Five a year are needed of the front half of a robot's chest cover. Dimensions are from the middle of the chest plate's top; x is to the right, y to the rear, z up.

- The plate is 12 mm thick. Its edge follows circles of 58.45 mm radius about x = ±90, and y = −48.45 between them, blended by hollow radii of 16.55 mm. It has 3.4 mm holes at (±20, −43) for screws from below.
- A rear cover meets this one at y = 0. A lower tub's rim lies at z = −1.2.
- Arm roots, 83 mm across, lie along x at z = 62. On each a ring 86.5 mm across turns right round, from x = 120 to 146.
- A neck ring turns on the z axis up to z = 92. It is 70 mm across at its middle, z = 79, and 66.6 mm at its top. The neck link above it pans ±90° and reaches 37 mm out at z = 104 and 46 mm at z = 114.
- It meets only touch and light knocks, and must look smooth.

The shape has two round lobes, three openings and bosses inside. At five a year no mould pays, so it is printed in PA12, filled and painted white. The wall is 2.3 mm, and 2.1 mm on the slopes where the top drops in the middle.

The lobes have a 61 mm radius and the top is at z = 111, 7.5 mm above the arm roots. In the middle the top drops to z = 94. At full height it would hit the panning neck link, which is already wider than the neck's opening there.

The arm openings are 89 mm across, which leaves 1.25 mm round the turning rings. The neck opening is 73 mm across and leaves 3.2 mm round the ring's top. The seam at y = 0 runs through all three openings, so the cover comes off forwards with arms and head in place.

Two bosses, 10 mm high, take threaded inserts from below, so no screw shows. The lower edge overlaps the plate by 1 mm and keeps the free ends in line.

The model, in build123d:

```python
"""Chest front cover."""

from functools import cache
from types import SimpleNamespace as Sizes
from build123d import *

LOBE_X = 90  # the lobes' centres lie this far to each side
SHOULDER_Z = 62
PAN_Z = 79
EX, EY, EZ = Vector(1, 0, 0), Vector(0, 1, 0), Vector(0, 0, 1)


def frame(origin, x, z):
    return Plane(origin, x_dir=x, z_dir=z).location


PITCH = {2.5: 0.45, 3: 0.5, 4: 0.7, 5: 0.8, 6: 1, 8: 1.25}


def holes(kind, d, depth, spots, along=-EZ, bore=None, sink=None):
    """Like holes. kind: drill, tap or ream, with "blind" before it if it ends in the metal; bore: a counterbore's diameter and depth; sink: a countersink's diameter."""
    return [Sizes(kind=kind.split()[-1], blind="blind" in kind, d=d, depth=depth, at=Vector(p), along=Vector(along), bore=bore, sink=sink) for p in spots]


def level(spots, z):
    return [Vector(*tuple(p)[:2], z) for p in spots]


def pilot_drill(h):
    """Diameter and depth of the drill that goes first."""
    if h.kind == "tap":
        return round(h.d - PITCH[h.d], 2), h.depth + 2.5 * PITCH[h.d] * h.blind
    return (h.d - 0.1, h.depth + h.blind) if h.kind == "ream" else (h.d, h.depth)


BIG = Sizes(name="Large", ring="Large", seat=37.25, can=30, skin=41.5, taps=6, screws=range(30, 360, 60), rated=12, peak=30, speed=36)
LITTLE = Sizes(name="Small", ring="Small", seat=29, can=21, skin=33, taps=8, screws=(67.5, 157.5, -157.5, -67.5), rated=3.6, peak=7, speed=48)
LOBE_R, CHEST_FRONT, CHEST_BACK, PACK_W, COVER_WALL = 61, -51, 112, 250, 2.5
CHEST_H = 111
DIP_Z = 94
DIP_W = 96
TIER_Z = -1
COVER_SPOTS = {"front": [(x, CHEST_FRONT + 8) for x in (-20, 20)], "rear": [(x, CHEST_BACK - 8) for x in (-85, 85)]}
UP = (Align.CENTER, Align.CENTER, Align.MIN)


def drill(*lists):
    """Cuts listed holes into the part being built."""
    cutters = []
    for h in sum(lists, []):
        r, (core, deep) = h.d / 2, pilot_drill(h)
        mouth = [(h.bore[0] / 2, -0.5), (h.bore[0] / 2, h.bore[1]), (r, h.bore[1])] if h.bore else [(h.sink / 2, -0.5), (h.sink / 2, 0), (r, h.sink / 2 - r)] if h.sink else [(r, -0.5)]
        foot = [(r, h.depth), (core / 2, h.depth)] * (core < h.d) + [(core / 2, deep), (0, deep + 0.3 * core)] if h.blind else [(r, h.depth + 0.01), (0, h.depth + 0.01)]
        face = Face(Wire.make_polygon([(x, 0, z) for x, z in [(0, -0.5), *mouth, *foot]]))
        cutters.append(Solid.revolve(face, 360, Axis.Z).moved(Plane(h.at, z_dir=h.along).location))
    add(cutters, mode=Mode.SUBTRACT)


def disc(r, z0, z1, spots=((0, 0),), mode=Mode.ADD):
    with Locations(*level(spots, z0)):
        Cylinder(r, z1 - z0, align=UP, mode=mode)


def block(x0, x1, y0, y1, z0, z1, mode=Mode.ADD):
    with Locations((x0, y0, z0)):
        Box(x1 - x0, y1 - y0, z1 - z0, align=Align.MIN, mode=mode)


def chest_plan(inset=0, z=0):
    with BuildSketch(Plane.XY.offset(z)) as plan:
        with Locations((-LOBE_X, 0), (LOBE_X, 0)):
            Circle(LOBE_R - inset)
        with Locations((0, CHEST_FRONT + inset)):
            Rectangle(2 * LOBE_X, 80, align=(Align.CENTER, Align.MIN))
        with Locations((0, CHEST_BACK - inset)):
            RectangleRounded(PACK_W - 2 * inset, CHEST_BACK, 30 - inset, align=(Align.CENTER, Align.MAX))
        fillet([v for v in plan.vertices() if abs(v.Y - CHEST_FRONT - inset) < 0.01 or 30 < v.Y < LOBE_R], 14 + inset)
    return plan.sketch


@cache
def chest_body(inset):
    with BuildPart() as body:
        extrude(chest_plan(inset, TIER_Z - inset), CHEST_H - TIER_Z)
        fillet(body.edges().group_by(Axis.Z)[-1], 4 - inset)
        with BuildSketch(Plane.XZ) as dip:
            half, low = DIP_W / 2 + inset / 2, DIP_Z - inset
            Polygon((-half, low), (half, low), (half + 16, low + 30), (-half - 16, low + 30), align=None)
            fillet(dip.vertices().group_by(Axis.Y)[0], 8 + inset)
        extrude(amount=2 * CHEST_BACK, both=True, mode=Mode.SUBTRACT)
    return body.part


def cover_inserts(half):
    return holes("drill", 4, 6, level(COVER_SPOTS[half], 0), EZ)


half = "front"

side = -1 if half == "front" else 1
with BuildPart() as cover:
    add(chest_body(0))
    add(chest_body(COVER_WALL - 0.2), mode=Mode.SUBTRACT)
    block(-PACK_W, PACK_W, *sorted((0.1 * side, PACK_W * side)), -10, CHEST_H + 1, Mode.INTERSECT)
    for out in (-1, 1):
        with Locations(frame((out * LOBE_X, 0, SHOULDER_Z), EY, EX * out)):
            Cylinder(BIG.skin + 3, 2 * LOBE_R, align=UP, mode=Mode.SUBTRACT)
    disc(LITTLE.skin + 3.5, PAN_Z, CHEST_H, mode=Mode.SUBTRACT)
    block(-8, 8, 0, 92, PAN_Z, CHEST_H, Mode.SUBTRACT)  # way for the head's cables in the rear cover; it cuts nothing from the front one
    for x, y in COVER_SPOTS[half]:
        block(x - 5, x + 5, *sorted((y - 5 * side, y + 6 * side)), 0, 10)
    drill(cover_inserts(half))

result = cover.part
```
